The armature of our two-pole, 180 V motor needs its iron core: it carries the flux, holds the coils and passes their torque to the shaft. It gives 0.71 N m at 2,500 rpm, twice that at peaks, and runs at an estimated 115 °C. Volume is 10,000 a year, one a motor.

- Shaft: knurled seat, 17.08 mm over the knurl and 90 mm long, with an 18 mm shoulder at its front end.
- Magnets: two 130° arcs round the motor axis, with an inner radius of 29.1 mm, sending 2.25 mWb a pole. Leave an air gap of at least 0.5 mm.
- Winding: 12 bundles, evenly spaced, each of 152 wires of 0.5 mm. They are wound in place from outside, and copper should fill less than half of the room.
- A wedge 1 mm thick closes each bundle in, and needs something to bear against.

The flux through this core reverses 2 × 2,500 / 60 = 83 times a second, and solid iron would heat from eddy currents. It is therefore stamped from 0.5 mm M400-50A sheet and interlocked into a 90 mm stack. An epoxy coat insulates the slots from the winding.

A diameter of 57 mm leaves a 0.6 mm air gap. The 17 mm bore presses onto the knurl.

Copper and iron compete for the section. The teeth are 3.5 mm wide with parallel sides, so their flux density stays even: about 4.3 of them share a pole, 2.25 mWb / (4.3 × 3.5 × 90 mm) = 1.7 T. Inside the slots 7 mm of iron remains, at 1.125 mWb / (7 × 90 mm) = 1.8 T, and the steel shaft relieves it a little.

That leaves 72 mm² a slot under the wedge. The wires take 152 × 0.196 = 30 mm², or 42%.

The slot mouths are 2.5 mm wide. The wire passes in easily, and the lips beside the mouth hold the wedge.

CAD program (CadQuery, mm):

```python
"""Core."""

import math
import cadquery as cq

CORE_L = 90
CORE_D = 57
CORE_BORE = 17
SLOTS = 12
TOOTH_W = 3.5
SLOT_R = (15.5, 26.3)
SLOT_MOUTH = 2.5


def tan(degrees):
    return math.tan(math.radians(degrees))


def slot_section(r0, r1, play=0):
    """A slot between parallel-sided teeth, from r0 to r1."""
    half = lambda r: r * tan(180 / SLOTS) - TOOTH_W / 2 / math.cos(math.pi / SLOTS) - play
    return [(r0, -half(r0)), (r1, -half(r1)), (r1, half(r1)), (r0, half(r0))]


slot = (
    cq.Workplane("XY")
    .polyline(slot_section(*SLOT_R))
    .close()
    .extrude(CORE_L)
    .moveTo(CORE_D / 2, 0)
    .rect(CORE_D - 2 * SLOT_R[1] + 1, SLOT_MOUTH)
    .extrude(CORE_L)
)

result = (
    cq.Workplane("XY")
    .circle(CORE_D / 2)
    .circle(CORE_BORE / 2)
    .extrude(CORE_L)
    .polarArray(0, 0, 360, SLOTS)
    .eachpoint(slot.val(), combine="cut")
)
```
